- Stands before the warm-air outlets in an incubator's back wall and turns the air to left and right, so that it doesn't blow straight at the vessels.
- Datum: centre of the outlets on the wall's face; y is the distance into the chamber.
- Outlets: a field 208 mm wide and 76 mm high.
- Threads in the wall: M4 at (±71, ±59.5).
- Curved air guides are fixed to the wall from x = ±220 outward.
- Moving vessels come within 41 mm of the wall.
- The chamber is held at up to 65 °C in normal use; the air from the outlets comes straight from the heater and is warmer. A cut-out upstream trips at 120 °C. Wiped with 70% ethanol.
- 400 a year.

The piece is a shallow cover, open at both ends. One sheet of 1.52 mm aluminium 5052, laser cut, folded and powder coated, bears the heat and the wiping.

The front plate is 410 × 103 mm and overlaps the outlets on every side. It stands 15 mm off the wall, which leaves a 13.5 mm channel leading to each end. There it flares by 18° in ears 31 mm long, so the air has more room as it reaches the guides. The ears' tips stand 25 mm from the wall, 16 mm short of the vessels.

Tabs 184 mm wide fold back to the wall above and below, and carry the four screw holes. Beside the tabs the edges fold back only part of the way and end 4.6 mm from the wall. These four gaps add up to about 2000 mm², against 2700 mm² at the two open ends, so a large share of the air escapes there. It leaves up and down along the wall, not straight at the vessels, but it should be turned to left and right, and there the piece as drawn falls short. These edges must be lengthened to end 1 mm from the wall, with a slit beside each tab so that the tab still folds; one blank allows that. The gaps then shrink to 4 × 111 × 1 ≈ 440 mm², a seventh of the open area. As the air then has less room in all, it may leave the heater hotter: its temperature at full heat is still to be measured against the cut-out's 120 °C.

CAD program (build123d, mm):

```python
"""Baffle. The wall lies at y = 0 and the chamber toward -y, so the brief's distances into the chamber are negative here. Air leaves at both ends, past ears that flare toward the chamber."""

from math import cos, radians, sin
from build123d import *

THIN = 1.52
M4_CLEAR = 4.5
BAFFLE = (410, 103)
BAFFLE_OUT = 15
BAFFLE_TAB = (184, 15)
BAFFLE_SCREW = (71, 59.5)
EAR, EAR_ANGLE, EAR_TAPER = 31, 18, 11
CUT = Mode.SUBTRACT
SIDES = (-1, 1)


def polar(radius, *angles):
    return [(radius * cos(radians(a)), radius * sin(radians(a))) for a in angles]


def four(x, y):
    return [(i * x, j * y) for i in SIDES for j in SIDES]


def outline(*corners):
    """A polygon; a third number at a corner is its radius."""
    with BuildSketch() as s:
        Polygon(*[c[:2] for c in corners], align=None)
        for x, y, radius in [c for c in corners if c[2:]]:
            fillet(s.vertices().sort_by_distance((x, y, 0))[0], radius)
    return s.sketch


def bent(t, *path):
    """The section of a bent sheet that lies to the left of the path; a third number is an inside radius other than t."""
    ways = [(Vector(b[:2]) - Vector(a[:2])).normalized() for a, b in zip(path, path[1:])]
    near, far = [], []
    for p, a, b in zip(path, ways[:1] + ways, ways + ways[-1:]):
        q, turn = Vector(p[:2]) + Vector(-a.Y - b.Y, a.X + b.X) * (t / (1 + a.dot(b))), a.cross(b).Z
        r = p[2] if p[2:] else t
        near.append((*p[:2], r + t * (turn > 0)) if turn else p)
        far.append((q.X, q.Y, r + t * (turn < 0)) if turn else (q.X, q.Y))
    return outline(*near, *far[::-1])


def pad(section, plane, start, end, mode=Mode.ADD):
    """Extrudes a section between two offsets of a plane."""
    extrude(plane.offset(start) * section, end - start, dir=plane.z_dir, mode=mode)


def holes(plane, points, d, depth=8):
    with Locations(plane), Locations(*points):
        Hole(d / 2, depth)


x, z, tab = BAFFLE[0] / 2, BAFFLE[1] / 2, BAFFLE[1] / 2 + BAFFLE_TAB[1]
(reach, flare), edge = polar(EAR, EAR_ANGLE)[0], z - 2 * THIN
with BuildPart() as p:
    pad(bent(THIN, (-x - reach, -BAFFLE_OUT - flare), (-x, -BAFFLE_OUT), (x, -BAFFLE_OUT), (x + reach, -BAFFLE_OUT - flare)), Plane.XY, -edge, edge)
    for s in SIDES:
        with BuildPart(mode=CUT):
            root = Pos(s * x, -BAFFLE_OUT) * Rot(0, 0, -s * EAR_ANGLE) * Plane.XZ.location
            pad(outline((s * 2, -edge), (s * (EAR + 1), EAR_TAPER - z), (s * (EAR + 1), -z)), Plane(root), -5, 5)
    lip = x - 2
    pad(bent(THIN, (-3 * THIN, z), (-BAFFLE_OUT, z), (-BAFFLE_OUT, -z), (-3 * THIN, -z)), Plane.YZ, -lip, lip)
    pad(bent(THIN, (-THIN, tab), (-THIN, z), (-BAFFLE_OUT, z), (-BAFFLE_OUT, -z), (-THIN, -z), (-THIN, -tab)), Plane.YZ, -BAFFLE_TAB[0] / 2, BAFFLE_TAB[0] / 2)
    holes(Plane.XZ, four(*BAFFLE_SCREW), M4_CLEAR)

result = p.part
```
